In an induction heater, a metal clamp on each side grips the bottom limb of a laminated core. The clamps are screwed to the earthed base. The core has its own earth bond elsewhere, so something must keep each clamp off the sheets.

Sizes are from the bare leg's axis (x) and the bench (z).

- Limb: flat side face, z = 26 to 96, running past the clamp at both ends.
- Clamp: x = 30 to 325, z = 40 to 90. Its back stands 1 mm off the limb.
- Four M8 clamping bolts pass through in 11 mm insulating sleeves, at z = 61 and x = 42.5, 132.5, 222.5 and 312.5.
- The part must cover the clamp's whole back with a margin, and stay within the limb's face.
- It is under steady bolt pressure, in a core that warms up and hums. The voltage is low: one turn round the core has 1.5 V.
- Two per heater, 800 a year.

This is a flat insulator under bolt load, so I rout it from 1 mm glass-epoxy sheet. A laser would char the resin at the edges and holes, and char conducts. A soft plastic would creep when warm and let the bolts go slack; the glass cloth resists that. At 1.5 V a turn, 1 mm insulates amply, and it fills the gap between limb and clamp.

The sheet is 301 × 64 mm. It reaches 3 mm past the clamp at each end and at the top, and 11 mm below it, so the clamp's edges can't touch the core. Centred on the bolts' height, it stays 3 mm inside the limb's upper and lower edges.

Four 11.5 mm holes, 90 mm apart, pass the 11 mm sleeves with 0.25 mm all round. The pattern is symmetrical, so the sheet fits either side and either way round.

The part in build123d (millimetres):

```python
"""Core liner, drawn flat about its middle, which sits at x = 177.5 and z = 61 in the heater. Here z is its thickness."""

from build123d import *

LEG = 70
CLAMP_X0 = 30
CLAMP_X1 = 325
LINER_T = 1
CLAMP_MIDDLE = (CLAMP_X0 + CLAMP_X1) / 2
CORE_BOLT_X = (42.5, 132.5, 222.5, 312.5)
CORE_BOLT_HOLE = 11.5

with BuildPart() as liner:
    with BuildSketch():
        Rectangle(CLAMP_X1 - CLAMP_X0 + 6, LEG - 6)
        with Locations([(x - CLAMP_MIDDLE, 0) for x in CORE_BOLT_X]):
            Circle(CORE_BOLT_HOLE / 2, mode=Mode.SUBTRACT)
    extrude(amount=LINER_T)

result = liner.part
```
